Please design the shell that closes a round floor-cleaning robot, 320 mm across, from above. Datum: the floor under its centre, x right, y forward.

- Six chassis columns end at z = 66, at (±44, 127), (±74, 56) and (±119, −92). A 2.9 mm thread-forming screw stands 7.5 mm out of each.
- A 296 mm top plate centred on (0, −2) lies at z = 79.5. Under it, at (0, 86.5), hangs a key flange of 24.5 x 52 x 1.2 mm, which a 7 mm wide tab lengthens to y = 49; two 8 mm springs at y = 76 and 97 and a 3 mm light guide at y = 53 run down from it.
- Behind y = −14.5, side panels end in a 1.9 mm tongue, outer radius 158, up to z = 79.5.
- A bumper with a lip of radius 153.5 covers the front and moves back 4 mm.
- A latch hook 14 mm wide catches from below at y = −147.5 to −143.7.
- Sprung wheel arms must stop with their bosses' tops at z = 54.5, at (±133.3, −7.9).

200 N may press on top, all over one wheel. 60,000 a year.

The shell has to hold the robot together and carry a foot. I mould it in ABS, drawn upward, with a 2 mm deck at z = 77.5 and an edge gate at the front, where the bumper hides the mark.

Six bosses of 6.2 mm with 2.3 mm pilots reach down to the columns, so no screw head shows on top. The pilots end at z = 77.5, under the deck; the screws' tips reach only z = 73.5. If they ran through the deck, the rear two would come out 149.2 mm from the top plate's centre, just beyond its 148 mm radius, as open 2 mm holes. Two posts of 6.6 mm run down to the wheel arms. They stop the arms and lead the load into them: 200 N on the 22 mm² left round the core is 9 MPa. I core them from above, because solid posts would sink the deck; the top plate covers the holes.

Round the rear a rim rises to z = 82 and holds a 2.2 mm groove for the panels' tongues. In front, a skirt closes the gap behind the bumper. Shallow ribs, 2.5 mm deep, stiffen the deck. A slot catches the latch's hook.

The model, in build123d:

```python
"""Top shell."""

import math
from build123d import *

WALL = 2
DRAFT = 0.6
PLAY = 0.3
RIB_COVE = 0.6
SCREW_PILOT = 2.3
SCREW_BOSS = 6.2
SMALL_BOSS = 4.8
GATE_SUNK = 0.6
BODY_R, TOP = 160, 82
LEDGE = 18  # top of the rim that the bumper rides on
SILL = 23  # seam under the side panels
DECK = 77.5  # seam over the side panels
PLATE_R = 148
PLATE_Y = -2
RIM_R = 154
SHELL_END_Y = -14.5
COLUMNS = [(s * x, y) for x, y in ((44, 127), (74, 56), (119, -92)) for s in (1, -1)]
COLUMN_TOP = 66
KEY_Y = 86.5
KEY_L = 47
KEY_W = 19.5
LAMP_Y = 53
LAMP_D = 3
WHEEL_R = 34
TRAIN_ANGLE = 12
CASE_SCREWS = ((-4, 19.3), (27, -19.6), (45, 18))
BUMP_STOP_X = 133.3
SIDE_H = 9.6
HOOK_W = 14
HOOK_Y = -147.5
SIDES = (1, -1)
ADD = Mode.ADD
CUT = Mode.SUBTRACT
FAR = 200


def polar(r, angle):
    return r * math.cos(math.radians(angle)), r * math.sin(math.radians(angle))


def turned(point, angle):
    return tuple(Vector(*point).rotate(Axis.Z, angle))[:2]


def both(points):
    return [(s * x, y) for x, y in points for s in SIDES]


def discs(d, *centres):
    with BuildSketch() as sketch:
        with Locations(*(centres or [(0, 0)])):
            Circle(d / 2)
    return sketch.sketch


def pads(w, h, *centres, r=0):
    with BuildSketch() as sketch:
        with Locations(*(centres or [(0, 0)])):
            RectangleRounded(w, h, r) if r else Rectangle(w, h)
    return sketch.sketch


def span(x0, x1, y0, y1, r=0):
    return pads(abs(x1 - x0), abs(y1 - y0), ((x0 + x1) / 2, (y0 + y1) / 2), r=r)


def pair(x0, x1, y0, y1, r=0):
    """A rectangle and its mirror image across the middle."""
    return pads(abs(x1 - x0), abs(y1 - y0), *both([((x0 + x1) / 2, (y0 + y1) / 2)]), r=r)


def ring(outer, inner, *centres):
    return discs(outer, *centres) - discs(inner, *centres)


def outline(*corners):
    """A polygon; a third number rounds that corner."""
    turn = sum(a[0] * b[1] - a[1] * b[0] for a, b in zip(corners, corners[1:] + corners[:1]))
    with BuildSketch() as sketch:
        Polygon(*(c[:2] for c in corners[:: 1 if turn > 0 else -1]), align=None)
        for x, y, r in (c for c in corners if len(c) == 3):
            fillet(sketch.vertices().sort_by_distance((x, y, 0))[0], r)
    return sketch.sketch


def sector(r0, r1, a0, a1):
    return ring(2 * r1, 2 * r0) & outline((0, 0), polar(4 * r1, a0), polar(4 * r1, (a0 + a1) / 2), polar(4 * r1, a1))


def drafted(sketch, z0, z1, taper=DRAFT, on=Plane.XY):
    """Solids that have the sketch's size at z0 and narrow toward z1."""
    neutral, solids = Plane((0, 0, z0), z_dir=(0, 0, z1 - z0)), []
    for face in sketch.faces():
        solid = Solid.extrude(Pos(0, 0, z0) * face, (0, 0, z1 - z0))
        if taper:
            solid = solid.draft([f for f in solid.faces() if f.bounding_box().size.Z > 1e-3], neutral, taper)
        solids.append(on.location * solid)
    return solids


def prism(sketch, z0, z1, mode=ADD, taper=DRAFT, on=Plane.XY):
    """Feature: an extrusion with draft."""
    add(drafted(sketch, z0, z1, taper, on), mode=mode)


def straight(sketch, z0, z1, mode=ADD, on=Plane.XY):
    """Feature: an extrusion without draft."""
    extrude(on.location * Pos(0, 0, z0) * sketch, amount=z1 - z0, dir=on.z_dir, mode=mode)


def revolved(*profile):
    """A solid of revolution about z from (r, z) corners."""
    return Solid.revolve(Plane.XZ.location * outline(*profile).face(), 360, Axis.Z)


def inside_corners(part):
    """The edges at which two faces of a part meet in an inside corner."""
    sides = {}
    for face in part.faces():
        for edge in face.edges():
            sides.setdefault(edge, []).append((face.normal_at(edge @ 0.5), edge % 0.5))
    hollow = lambda a, b: a[0].get_angle(b[0]) > 40 and a[0].cross(a[1]).dot(b[0]) > 0
    return ShapeList(edge for edge, two in sides.items() if len(two) == 2 and hollow(*two))


def at_level(edges, z):
    return edges.filter_by(lambda e: all(abs((e @ t).Z - z) < 0.01 for t in (0, 0.5, 1)))


def key_flange(grow=0.0):
    return pads(KEY_W + 5 + 2 * grow, KEY_L + 5 + 2 * grow, (0, KEY_Y), r=10) + pads(7 + 2 * grow, 18 + 2 * grow, (0, LAMP_Y + 5), r=3)


def on_train(x, y=0.0):
    return turned((x, y), TRAIN_ANGLE)


CASE_BOSSES = [on_train(*p) for p in CASE_SCREWS]

centre, rear, face = (0, PLATE_Y), span(-FAR, FAR, -FAR, SHELL_END_Y), DECK + WALL
edge_d = 2 * (PLATE_R + 3.5)
with BuildPart() as shell:
    # deck, with the raised rim round the rear half
    add(revolved((0, DECK), (BODY_R, DECK), (BODY_R - 0.06, TOP, 1.5), (RIM_R + 0.3, TOP, 0.6), (RIM_R, face), (0, face)))
    prism(span(-FAR, FAR, SHELL_END_Y, FAR), TOP + 1, DECK - 1, CUT)
    straight(discs(edge_d, centre), DECK, face)
    straight(ring(edge_d, 2 * (PLATE_R + PLAY), centre) - rear, face, face + 1)
    straight(pads(12, 2 * GATE_SUNK, (0, PLATE_Y + PLATE_R + PLAY)), face, face + 1, CUT)  # room for the top plate's gate
    # skirt behind the bumper, groove for the side panels, ribs
    skirt = ring(edge_d, edge_d - 2.3 * WALL, centre) - rear
    prism(skirt, DECK, COLUMN_TOP + 2)
    for start, end, low in ((-6, 12, SILL + 2), (30, 50, LEDGE + SIDE_H + 4)):
        prism(skirt & (sector(1, FAR, start, end) + sector(1, FAR, 180 - end, 180 - start)), DECK, low)
    fillet(at_level(inside_corners(shell.part), DECK).sort_by(SortBy.LENGTH)[-1:], RIB_COVE)
    straight(ring(2 * (BODY_R - WALL + 0.1), 2 * (BODY_R - 4.1)) & span(-FAR, FAR, -FAR, SHELL_END_Y - 2), DECK, TOP - WALL, CUT)
    straight(pair(73.4, 74.6, -50, 120) + span(-112, 112, -45.6, -44.4) + span(-112, 112, 19.4, 20.6), DECK - 2.5, DECK)
    prism(discs(SCREW_BOSS, *COLUMNS), DECK, COLUMN_TOP)
    prism(discs(SCREW_PILOT, *COLUMNS), COLUMN_TOP, DECK, CUT)  # blind, as the top plate doesn't cover the rear two
    # posts over the axles, which stop the wheel arms and lead a load on the top straight into the wheels
    stop_y, stop_z = CASE_BOSSES[0]
    prism(discs(6.6, *both([(BUMP_STOP_X, stop_y)])), DECK, WHEEL_R + stop_z + SMALL_BOSS / 2 + 0.11)
    prism(discs(3.6, *both([(BUMP_STOP_X, stop_y)])), face, WHEEL_R + stop_z + 4.5, CUT)
    # seat of the key strip and the catch for the box's latch
    straight(key_flange(WALL), DECK - 1, DECK)
    straight(key_flange(0.2) + pads(6, 2 * GATE_SUNK, (0, KEY_Y + KEY_L / 2 + 2.5)), face - 1.2, face, CUT)  # with room for the strip's gate
    straight(pads(KEY_W - 2, KEY_L - 2, (0, KEY_Y), r=8) + discs(LAMP_D + 1, (0, LAMP_Y)), DECK - 1, face, CUT)
    straight(span(-HOOK_W / 2 - 1, HOOK_W / 2 + 1, HOOK_Y - 0.2, HOOK_Y + 4.5), DECK, face, CUT)

result = shell.part
```
